- Job: line a car's steel battery bracket, place the battery, and drain spray and weak acid clear of the bracket at both ends.
- Datum: centre of the bracket pad's top face; x along the battery, y across (front negative), z down.
- Pad: 155 x 180 mm, 20 mm through holes at x ±52, y -46.
- Battery: 173 mm wide (play to 2.5 mm a side), 208 or 230 mm long, 500 N down; held lengthwise by the car.
- Shields to steady against 10 N: springy 1.2 mm upright sheet, inner faces x ±111, tops z 4.5, from the front to y -40 (-x end) and y 5 (+x end).
- Cable clip: 10 mm hole, 2 to 3 mm panel, -x end, near y 0.
- Room beyond the pad: z 20; z 35 at the -x end behind y -30.
- Fits one way round; at most 150 g; -40 to 80 °C; 20,000 a year.

Acid, cold and a thin-walled shape with many small features point to impact-copolymer polypropylene, injection moulded in one piece. An even 2.5 mm wall keeps it near 133 g.

The ends stay open, 6 mm below the seat, so both battery lengths fit. Gutters hang beyond the pad. They are narrow inside the shields and wider behind them, and only the -x one ramps down to 25 mm, where there is room. Each falls to a spout with a 10 mm bore.

Five folds in each long wall stiffen it and leave the case 1.2 to 1.7 mm of play a side. Two off-centre cross pins, tapering from 18 to 16 mm, find the holes and allow one direction only. Their 1.6 mm fins, thinner than the floor, limit sink marks in it.

A hook near each front corner takes the shield's edge in a 1.5 mm slot that opens along the mould's pull. The clip hole sits beside the ramp, where the skirt is deep enough, and needs the only slide.

The model, in build123d:

```python
"""Tray, drawn upside down on its lips: z points down in the car, as in the brief, but the pad's top face is at z 20, not 0.

"Below" and "under" in the comments mean towards smaller z, which is up in the car.
"""

from functools import cache
from math import cos, radians, tan
from build123d import *

WALL = 2.5
DRAFT, FINE_DRAFT = 3, 1.5
EDGE_R = 3.2
ROOT_R = WALL / 2  # on the battery's side
FLOOR_Z = 20  # the face that lies on the car's bracket; plan sizes hold at this height
HALF_W = 93.5
CORNER_R = 5
NARROW_X, WIDE_X = 111, 123
LEFT_BEND, RIGHT_BEND = (-32, -16), (14, 27)  # y from narrow to wide
BEND_OUT_R, BEND_IN_R = 24, 10
FLANK_X, LEFT_FLANK, RIGHT_FLANK = 82, 10, 28  # the flanks lean by these degrees
FLANK_TOP_R, FLANK_FOOT_R = 3.5, 2
END_LEAN, END_Z, END_R = 16, 22.5, 5
SPOUT_Y, SPOUT_XS = 24, (-101.5, 101.5)
SPOUT_D, SPOUT_BORE, SPOUT_H, SPOUT_ROOT_R = 12.7, 10, 6, 2
SUMP = (SPOUT_Y - 12, SPOUT_Y + 12)
LEFT_FALL = [(-100, 35.5), (-26, 36.5), (3, 45), (SUMP[1], 45), (100, 39.5)]  # y, z
RIGHT_FALL = [(-100, 29), (SUMP[0], 32), (SUMP[1], 32), (100, 28.5)]
RAMP_R = 25
CLIP_HOLE_D, CLIP_HOLE_Y, CLIP_HOLE_Z = 10, 1, 31
HOOK_Y, HOOK_W, HOOK_ABOVE, HOOK_BELOW, HOOK_R = -68, 13, 3.5, 3, 2.2
LEAF_T, LEAF_RAMP, LEAF_RAMP_H = 1.5, 30, 1.4
HOOK_GAP, HOOK_NECK = 1.5, 2
FOLDS, FOLD_PITCH, FOLD_DEPTH, FOLD_MOUTH, FOLD_ANGLE = 5, 28, 3.5, 12, 65
FOLD_OUT_R, FOLD_IN_R = 3.5, 1.5
FOLD_XS = [(i - (FOLDS - 1) / 2) * FOLD_PITCH for i in range(FOLDS)]
BEAD_R, BEAD_OUT = 0.8, 0.5
LEDGE_W, LEDGE_Z, LEDGE_OUT = 10, 12.5, 0.4
LIP_Y, LIP_FLARE, LIP_H, LIP_R, LIP_LAND = 96.5, 40, 10, 3, 0.6
RIM_Z, RIM_R = 23.5, 6
FRONT_WALL = (81.5, 92.5)  # half length at the lip and at the rim
BACK_WALL = (110.5, 112)
RIM_STEP_Y = 60  # where the mould's parting changes from the front wall's outline to the back wall's
PIN_PITCH, PIN_Y, PIN_H, HUB_D = 104, -46, 5, 4.4
FIN_ROOT, FIN_TIP = (18, 1.6), (16, 1.3)  # span and thickness: the taper leads the pin into its hole
RIB_ROOT_R = 0.5
MARK_D, MARK_DEPTH = 10, 0.15
MARKS = [(-42, -82), (0, -79), (42, -82), (-50, 82), (0, 79), (50, 82)]
MARKS += [(-102, -73), (-103, -2), (-106, 78), (101, -71), (106, 78)]
RISE, REACH = 30, 200  # how far blanks and cuts run past the tray
BOTH_WALLS = (Rot(Z=0), Rot(Z=180))


def slope(angle):
    return tan(radians(angle))


def near(shapes, points):
    """The edge or corner that lies nearest to each point."""
    return [shapes.sort_by_distance(p)[0] for p in points]


def uprights(part, corners):
    """The upright edges at these corners of the plan."""
    return near(part.edges().filter_by(Axis.Z, tolerance=10), [(x, y, 0) for x, y in corners])


@cache
def hull(inset=0):
    """Floor, gutters and folded walls as one solid, running on below the rim; with an inset, their inner side."""
    front = [(-NARROW_X, -HALF_W), (NARROW_X, -HALF_W)]
    bends_in = [(-NARROW_X, LEFT_BEND[0]), (NARROW_X, RIGHT_BEND[0])]
    bends_out = [(-WIDE_X, LEFT_BEND[1]), (WIDE_X, RIGHT_BEND[1])]
    back = [(-WIDE_X, HALF_W), (WIDE_X, HALF_W)]
    left, right = zip(front, bends_in, bends_out, back)
    fold_back = FOLD_MOUTH - 2 * FOLD_DEPTH / slope(FOLD_ANGLE)
    floor = Plane.XY.offset(FLOOR_Z)
    less = min(inset, EDGE_R - ROOT_R)  # what an outer radius loses on the inner side
    with BuildPart() as body:
        with BuildSketch(floor):
            Polygon(*right, *left[::-1], align=None)
            with Locations([side * Pos(x, -HALF_W) for side in BOTH_WALLS for x in FOLD_XS]):
                Trapezoid(FOLD_MOUTH, FOLD_DEPTH, FOLD_ANGLE, align=(Align.CENTER, Align.MIN), mode=Mode.SUBTRACT)
        extrude(amount=RISE, both=True)
        draft(faces().filter_by(Axis.Z, reverse=True), floor, DRAFT)
        # Floor between the gutters' flanks
        with BuildSketch(Plane.XZ), Locations((0, FLOOR_Z)):
            Polygon((-FLANK_X - RISE * slope(LEFT_FLANK), RISE), (-FLANK_X, 0),
                    (FLANK_X, 0), (FLANK_X + RISE * slope(RIGHT_FLANK), RISE), align=None)
        extrude(amount=REACH, both=True, mode=Mode.SUBTRACT)
        # Fall of each gutter, and their leaning back ends
        for way, fall in ((-1, LEFT_FALL), (1, RIGHT_FALL)):
            with BuildSketch(Plane.YZ):
                Polygon(*fall, (fall[-1][0], REACH), (fall[0][0], REACH), align=None)
                fillet(near(vertices(), fall[1:-1]), RAMP_R)
            extrude(amount=way * REACH, mode=Mode.SUBTRACT)
        split(bisect_by=Plane((0, HALF_W, END_Z), z_dir=(0, -1, -slope(END_LEAN))))
        if inset:
            offset(amount=-inset, kind=Kind.INTERSECTION)
        fillet(near(edges(), [(x, HALF_W, END_Z) for x in SPOUT_XS]), END_R - less)
        # Blends: upright corners, flanks, then the edge all round
        for corners, radius in ((bends_in, BEND_IN_R + inset), (bends_out, BEND_OUT_R - less), (front + back, CORNER_R - less)):
            fillet(uprights(body, corners), radius)
        for width, y, radius in ((FOLD_MOUTH, HALF_W, FOLD_OUT_R - less), (fold_back, HALF_W - FOLD_DEPTH, FOLD_IN_R + inset)):
            corners = [(x + a * width / 2, b * y) for x in FOLD_XS for a in (-1, 1) for b in (-1, 1)]
            fillet(uprights(body, corners), radius)
        for z, radius in ((FLOOR_Z, FLANK_FOOT_R + inset), (FLOOR_Z + RISE, FLANK_TOP_R - less)):
            fillet(near(edges(), [(x, SPOUT_Y, z) for x in (-FLANK_X, FLANK_X)]), radius)
        fillet(near(edges(), [(FOLD_PITCH / 2, -HALF_W, FLOOR_Z)]), EDGE_R - less)
    return body.part


def flare(half_width):
    """The slope of the two lips, which leads the battery in, with a land that blunts their edge."""
    with BuildPart() as wedge:
        with BuildSketch(Plane.YZ), Locations((0, LIP_LAND)):
            Trapezoid(2 * half_width, LIP_H, 90 - LIP_FLARE, align=(Align.CENTER, Align.MIN))
            Rectangle(2 * half_width, LIP_LAND, align=(Align.CENTER, Align.MAX))
        extrude(amount=BACK_WALL[1], both=True)
    return wedge.part


@cache
def room():
    """The battery's side, which follows the outside at an even wall."""
    with BuildPart() as inside:
        add(hull(WALL))
        add(flare(LIP_Y - WALL / cos(radians(LIP_FLARE))))
    return inside.part


def below_rim():
    """All that lies beyond the stepped rim of skirts and long walls."""
    with BuildPart() as below:
        for way, (lip, rim) in ((1, FRONT_WALL), (-1, BACK_WALL)):
            step = [(lip, 0), (rim, RIM_Z), (REACH, RIM_Z), (REACH, -REACH)]
            with BuildSketch(Plane.XZ.offset(-RIM_STEP_Y)):
                Polygon(*step[::-1], *[(-x, z) for x, z in step], align=None)
                fillet(vertices().group_by(Axis.Y)[1], LIP_R)
                fillet(near(vertices(), [(-rim, RIM_Z), (rim, RIM_Z)]), RIM_R)
            extrude(amount=way * 2 * REACH)
    return below.part


def on_top(x, y):
    """The plane of the bracket's side of the tray at this place."""
    point, normal = hull().find_intersection_points(Axis((x, y, REACH), (0, 0, -1)))[0]
    return Plane(point, z_dir=normal)


@cache
def outside():
    """The bracket's side with all that stands on it, as one solid."""
    blanks = [hull(), flare(LIP_Y)]
    with BuildPart() as form:
        add(blanks)
        # Drain spouts, which drip clear of the bracket
        for x in SPOUT_XS:
            sump = on_top(x, SPOUT_Y)
            with BuildSketch(sump):
                Circle(SPOUT_D / 2)
            extrude(amount=SPOUT_H, taper=FINE_DRAFT)
            fillet(near(edges(Select.LAST).filter_by(GeomType.CIRCLE), [sump.origin]), SPOUT_ROOT_R)
            with BuildSketch(sump.offset(-WALL)):
                Circle(SPOUT_BORE / 2)
            extrude(amount=WALL + SPOUT_H, taper=-FINE_DRAFT, mode=Mode.SUBTRACT)
        # Cross pins, for the holes of the car's bracket
        with BuildPart(mode=Mode.PRIVATE) as pin:
            for turn in (0, 90):
                for z, fin in ((0, FIN_ROOT), (PIN_H, FIN_TIP)):
                    with BuildSketch(Plane.XY.offset(z)):
                        Rectangle(*fin, rotation=turn)
                loft(ruled=True)
            with BuildSketch():
                Circle(HUB_D / 2)
            extrude(amount=PIN_H, taper=FINE_DRAFT)
        with Locations((0, PIN_Y, FLOOR_Z)), GridLocations(PIN_PITCH, 0, 2, 1):
            add(pin.part)
        floor, = near(faces(), [(0, 0, FLOOR_Z)])
        fillet(floor.inner_wires().edges(), RIB_ROOT_R)
        # A bead between each two folds, which runs out over the lip
        sunk = BEAD_R - BEAD_OUT
        crown = (sunk - HALF_W, FLOOR_Z - WALL / 2)
        knee, toe = [(y, LIP_LAND + (y + LIP_Y - sunk) / slope(LIP_FLARE))
                     for y in (crown[0] - (FLOOR_Z - WALL) * slope(DRAFT), BEAD_R + sunk / 2 - LIP_Y)]
        with BuildPart(mode=Mode.PRIVATE) as bead:
            with BuildLine(Plane.YZ) as path:
                FilletPolyline((toe[0], -WALL), toe, knee, crown, (crown[0] + 2 * WALL, crown[1]), radius=EDGE_R - BEAD_OUT)
            with BuildSketch(Plane(path.wire() ^ 0)):
                Circle(BEAD_R)
            sweep()
        with Locations([side * Pos(x + FOLD_PITCH / 2, 0) for side in BOTH_WALLS for x in FOLD_XS[:-1]]):
            add(bead.part)
        # A ledge in every second fold
        ledge_foot = LEDGE_Z / 2
        ledge_y = HALF_W - FOLD_DEPTH + (FLOOR_Z - ledge_foot) * slope(DRAFT) - LEDGE_OUT
        with BuildSketch(Plane.XY.offset(ledge_foot)), GridLocations(2 * FOLD_PITCH, 2 * ledge_y, 2, 2):
            Rectangle(LEDGE_W, 4 * LEDGE_OUT)
        extrude(amount=LEDGE_Z - ledge_foot, taper=DRAFT)
        # Hole for a cable clip; the skirt keeps its full wall round it
        with BuildSketch(Plane.YZ.offset(-WIDE_X)), Locations((CLIP_HOLE_Y, CLIP_HOLE_Z)):
            Circle(CLIP_HOLE_D / 2)
        extrude(amount=2 * WALL, taper=FINE_DRAFT, mode=Mode.SUBTRACT)
        # Ejector lands
        with Locations([on_top(x, y) for x, y in MARKS]):
            Cylinder(MARK_D / 2, 2 * MARK_DEPTH, mode=Mode.SUBTRACT)
    return form.part


@cache
def hooks():
    """A hook on each skirt: a round foot under the rim, and a leaf that turns back beside the skirt."""
    skirt_x = NARROW_X - (RIM_Z - FLOOR_Z) * slope(DRAFT)
    rim, inward = Plane((skirt_x + HOOK_GAP + LEAF_T, HOOK_Y, RIM_Z)), (Align.MAX, Align.CENTER)
    with BuildPart() as pair:
        with BuildSketch(rim):
            Rectangle(LEAF_T, HOOK_W, align=inward)
        extrude(amount=HOOK_ABOVE, taper=FINE_DRAFT)
        tip = faces().sort_by(Axis.Z)[-1]
        chamfer(tip.edges().sort_by(Axis.X)[0], LEAF_RAMP_H * slope(LEAF_RAMP), LEAF_RAMP_H, reference=tip)
        with BuildSketch(rim):
            Rectangle(LEAF_T + HOOK_GAP + HOOK_NECK, HOOK_W, align=inward)
        extrude(amount=-HOOK_BELOW, taper=DRAFT)
        fillet(edges().filter_by(Axis.Y).group_by(Axis.Z)[0], HOOK_R)
        fillet(near(edges(), [(skirt_x + HOOK_GAP, HOOK_Y, RIM_Z)]), RIB_ROOT_R)
        mirror(about=Plane.YZ)
    return pair.part


form, inside, below, pair = outside(), room(), below_rim(), hooks()
with BuildPart() as tray:
    add(form)
    add(inside, mode=Mode.SUBTRACT)
    add(below, mode=Mode.SUBTRACT)
    add(pair)

result = tray.part
```
